- Fixed hollow pin on which one end of an underwater camera head turns through 220°, while a 6.5 mm cable enters the head through it.
- Fixed in a stainless steel bracket 2.5 mm thick with an 18.2 mm hole.
- Measured inward from the bracket's inner face: the head's plastic end cap begins at 0.7 mm. Its bore is 18.1 mm and ends at 11 mm, with an O-ring centred at 5 mm.
- A PTFE thrust washer, 18.2 × 24 × 0.5 mm, lies on the pin between bracket and cap.
- On the outside it takes a cable gland with an M12 × 1.5 thread, 8 mm long.
- The cap bears on it with some 30 N. Sea pressure is 10 bar.
- 120 a year.

Bearing, seal track and cable entry all share one axis, so one turned bush can be all three. It is stainless steel 316: it is welded to the bracket, and the O-ring runs on it in sea water.

The outside is 18 mm, 0.1 mm under the cap's bore. It reaches 11 mm inside the bracket, the full depth of the cap's bore, and 1 mm outside, which leaves an edge to weld. A 0.7 mm chamfer on the inner end leads it through the O-ring.

M12 × 1.5 runs through all 14.5 mm, so the gland's 8 mm thread goes home and the cable passes straight on. The wall outside the thread is 3 mm.

Pressure on the 18 mm section pushes bracket and pin toward the head with 254 N. The pin's fit doesn't take that, nor could the thin bracket alone: it bends in by 0.2 mm, until the PTFE washer bears on the cap, at under 2 MPa.

The model, in build123d:

```python
"""Trunnion. Z runs outward along the pin from the middle of the camera head; the bracket's inner face is at z = 56."""

import math
from collections import namedtuple
from build123d import *

X = Vector(1, 0, 0)
Y = Vector(0, 1, 0)
Z = Vector(0, 0, 1)
UP = (Align.CENTER, Align.CENTER, Align.MIN)
PITCH = {2.5: 0.45, 3: 0.5, 4: 0.7, 5: 0.8, 6: 1, 8: 1.25, 10: 1, 12: 1.5, 16: 1.5}  # fine from M10 up


def at(origin, z=Z, x=None):
    """The place of a piece whose own Z and X point these ways."""
    z = Vector(z).normalized()
    x = Vector(x) if x is not None else X if abs(z.X) < 0.9 else Y
    return Plane(origin, x_dir=(x - z * x.dot(z)).normalized(), z_dir=z).location


class M(float):
    """The major diameter of a thread, of pitch 1 unless another is given. A stretch of a section between two such corners is threaded."""

    def __new__(cls, d, pitch=1):
        size = super().__new__(cls, d)
        size.pitch = pitch
        return size


Arc = namedtuple("Arc", "r")  # between two corners of a section; a negative radius is hollow
Corner = namedtuple("Corner", "d z r")
Turned = namedtuple("Turned", "section holes", defaults=((),))  # section: corners (diameter, z) or (diameter, z, chamfer)


def corners(section):
    """The section anticlockwise, outside rising, with its chamfers cut; r is the arc that leads to a corner."""
    plain = [p for p in section if not isinstance(p, Arc)]
    if sum(a[0] * b[1] - b[0] * a[1] for a, b in zip(plain, plain[1:] + plain[:1])) < 0:
        section, plain = section[::-1], plain[::-1]
    arcs = [section[k - 1].r if isinstance(section[k - 1], Arc) else 0 for k, p in enumerate(section) if not isinstance(p, Arc)]
    out = []
    for k, (p, r) in enumerate(zip(plain, arcs)):
        for q in (plain[k - 1], plain[(k + 1) % len(plain)]) if len(p) > 2 else (p,):
            share = p[2] / math.hypot((q[0] - p[0]) / 2, q[1] - p[1]) if q is not p else 0
            d, z = p[0] if q[0] == p[0] else p[0] + (q[0] - p[0]) * share, p[1] + (q[1] - p[1]) * share
            if not out or (d, z) != out[-1][:2]:
                out.append(Corner(d, z, r))
            elif isinstance(d, M):
                out[-1] = out[-1]._replace(d=d)
    return out


def half_section(section):
    run = corners(section)
    with BuildSketch(Plane.XZ) as half:
        with BuildLine():
            for a, b in zip(run[-1:] + run, run):
                ends = (a.d / 2, a.z), (b.d / 2, b.z)
                RadiusArc(*ends, -b.r) if b.r else Line(*ends)
        make_face()
    return half.sketch


def tap_drill(d):
    return round(d - PITCH[d] + 0.001, 2 if d < 3 else 1)


def drill(holes):
    """Cuts holes in the piece being built. A blind thread ends in a short run of the tap drill."""
    for h in holes:
        with Locations(at(h.at, h.into)):
            Cylinder(h.d / 2, h.tap or h.depth, align=UP, mode=Mode.SUBTRACT)
            if 0 < h.tap < h.depth:
                Cylinder(tap_drill(h.d) / 2, h.depth, align=UP, mode=Mode.SUBTRACT)
            if h.sink:
                Cone(h.sink / 2, h.d / 2, (h.sink - h.d) / 2, align=UP, mode=Mode.SUBTRACT)


FORK_T = 2.5
BRACKET_AT = 56
TRUNNION_FROM = 45
TRUNNION_TO = BRACKET_AT + FORK_T + 1
TRUNNION = Turned([(18, TRUNNION_FROM, 0.7), (18, TRUNNION_TO, 0.3), (M(12, 1.5), TRUNNION_TO, 0.3), (M(12, 1.5), TRUNNION_FROM)])
piece = TRUNNION

with BuildPart() as part:
    revolve(half_section(piece.section), Axis.Z)
    drill(piece.holes)

result = part.part
```
